A worm gearbox hangs behind a sliding yoke, and this part closes the box, supports its output shaft and joins the two. The datum is the shaft's axis at the box's face. The box has a 52 mm bore and M5 threads at (y, z) = (−22.5, −20), (24, 24) and (−4, 45). A 15 x 32 x 9 bearing sits 16 to 25 mm out from the face, loaded with about 1,100 N; the shaft is located elsewhere and must be free to move 0.5 mm each way. Further out the shaft is 17 mm for a 30 x 7 lip seal, and a pinion begins at 36.5 mm. It drives a gear 97.5 mm across, which begins at 39 mm and turns about (y, z) = (−49, 33.5). The yoke's rear face lies at y = −29, with M5 threads 29 mm out, at z = 63.5, 83.5 and 103.5. At the end of travel a deck stops the part 32.5 mm below the axis. Forty a year, in grit and spray.

The bearing's bore must agree with the box's bore and with the yoke's face, so one milled piece of 6061 does all three jobs. At 40 a year a block is cheaper than a pattern and machining.

The body is 35 mm thick, 1.5 short of the pinion. A 6 mm spigot centres it in the 52 mm bore. The spigot, the bearing seat and the circlip groove are cut in one set-up, so the shaft runs true to the box. Floor and circlip stand 10 mm apart round the 9 mm bearing, which gives the float of 0.5 each way. The seal's seat is cut from the outer side.

An arm 14 mm thick rises to z = 111 against the yoke and takes three M5 screws in 5.2 mm holes. The box's screws have counterbored heads, clear of the gears. The flat foot at −32.5 meets the deck as the stop.

The part in build123d (millimetres):

```python
"""Pinion housing. x runs out along the shaft from the middle of the worm wheel, so the box's face lies at x = 35."""

import math
from build123d import *

PLAY = 0.04  # running and sliding fits, off the shaft
EDGE = 0.5  # lead-in chamfers
CLEAR = {4: 4.5, 5: 5.5, 6: 6.6, 8: 9, 10: 11}
B6002 = (15, 32, 9)
CLIP32 = (33.7, 1.3)
DECK = 24
COLUMN_L = 190
TOP_Z = DECK + COLUMN_L
SPROCKET_Z = 126
YOKE_T = 40
YOKE_TOP = 80
DRIVE_SCREW_X = -46
DRIVE_SCREW_Z = (30, 50, 70)
TENSION_RANGE = (-36, TOP_Z - SPROCKET_Z - YOKE_TOP)
GEAR_MODULE = 1.25
GEAR_TEETH = 76
PINION_TEETH = 19
WORM_MODULE = 1.5
WORM_PD = 18
WHEEL_TEETH = 30
LEAD_ANGLE = math.degrees(math.asin(WORM_MODULE / WORM_PD))  # under 5 degrees: the wheel cannot drive the worm back
WORM_LEAD = math.pi * WORM_MODULE / math.cos(math.radians(LEAD_ANGLE))
WORM_WHEEL_PD = WHEEL_TEETH * WORM_LEAD / math.pi
WORM_A = (WORM_PD + WORM_WHEEL_PD) / 2
BOX_X, BOX_Y = -110, 49  # middle of the worm wheel
BOX_Z = SPROCKET_Z - math.sqrt((GEAR_MODULE * (GEAR_TEETH + PINION_TEETH) / 2) ** 2 - BOX_Y**2)
BOX_HALF = 35
BOX_R = 31
BOX_TOP = WORM_A + 23
BOX_ROOM = 52
HOUSING_W, HOUSING_SPIGOT, HOUSING_ARM, HOUSING_TOP, HOUSING_BEARING = 35, 6, 14, 111, 51
HOUSING_FRONT, HOUSING_FOOT = YOKE_T / 2 - BOX_Y, DECK - TENSION_RANGE[0] - BOX_Z
HOUSING_SCREWS = ((-22.5, -20), (24, 24), (-4, 45))
LIP_SEAL, HOUSING_LAND, FLOAT = (17, 30, 7), 26, 0.5  # the 6001 locates the shaft; the 6002 floats each way


def sink(place, d, depth, above=0.0):
    """Cuts a round hole down from a plane, starting a little above it if asked."""
    with Locations(place):
        with Locations((0, 0, above)):
            Cylinder(d / 2, depth + above, align=(Align.CENTER, Align.CENTER, Align.MAX), mode=Mode.SUBTRACT)


def seat(place, d, depth):
    """Cuts a fitting bore with its lead-in."""
    sink(place, d, depth)
    with Locations(place):
        Cone(d / 2 - EDGE, d / 2 + EDGE, 2 * EDGE, align=(Align.CENTER, Align.CENTER, Align.MAX), mode=Mode.SUBTRACT)


def facing(origin, normal):
    return Plane(origin, z_dir=normal)


HOUSING_FACE = BOX_HALF + HOUSING_W
HOUSING_CLIP, HOUSING_FLOOR = HOUSING_BEARING - FLOAT, HOUSING_BEARING + B6002[2] + FLOAT
HOUSING_BOLTS = [(DRIVE_SCREW_X - BOX_X, SPROCKET_Z + z - BOX_Z) for z in DRIVE_SCREW_Z]
COUNTERBORE, HOUSING_BOLT_HOLE = (10, 6), 5.2


def housing_outline():
    """A plate that shuts the worm box, with an arm that reaches up behind the yoke."""
    arm = HOUSING_FRONT + HOUSING_ARM
    with BuildSketch(Plane.YZ.offset(BOX_HALF), mode=Mode.PRIVATE) as side:
        Polygon((HOUSING_FRONT, HOUSING_FOOT), (BOX_R, HOUSING_FOOT), (BOX_R, BOX_TOP - 3), (arm, BOX_TOP - 3), (arm, HOUSING_TOP), (HOUSING_FRONT, HOUSING_TOP), align=None)
        fillet(side.vertices().sort_by_distance((BOX_R, HOUSING_FOOT))[0], 24)
        fillet(side.vertices().sort_by_distance((arm, BOX_TOP))[0], 6.5)
    return side.sketch


with BuildPart() as housing:
    extrude(housing_outline(), amount=HOUSING_W)
    with BuildSketch(Plane.YZ.offset(BOX_HALF)):
        Circle((BOX_ROOM - PLAY) / 2)
    extrude(amount=-HOUSING_SPIGOT)
    inner = facing((BOX_HALF - HOUSING_SPIGOT, 0, 0), (-1, 0, 0))
    seat(inner, B6002[1], HOUSING_FLOOR - BOX_HALF + HOUSING_SPIGOT)
    sink(inner, HOUSING_LAND, HOUSING_W + HOUSING_SPIGOT)
    seat(facing((HOUSING_FACE, 0, 0), (1, 0, 0)), *LIP_SEAL[1:])
    sink(facing((HOUSING_CLIP, 0, 0), (1, 0, 0)), *CLIP32)
    for y, z in HOUSING_SCREWS:
        outer = facing((HOUSING_FACE, y, z), (1, 0, 0))
        sink(outer, CLEAR[5], HOUSING_W)
        sink(outer, *COUNTERBORE)
    for x, z in HOUSING_BOLTS:
        sink(facing((x, HOUSING_FRONT + HOUSING_ARM, z), (0, 1, 0)), HOUSING_BOLT_HOLE, HOUSING_ARM)

result = housing.part
```
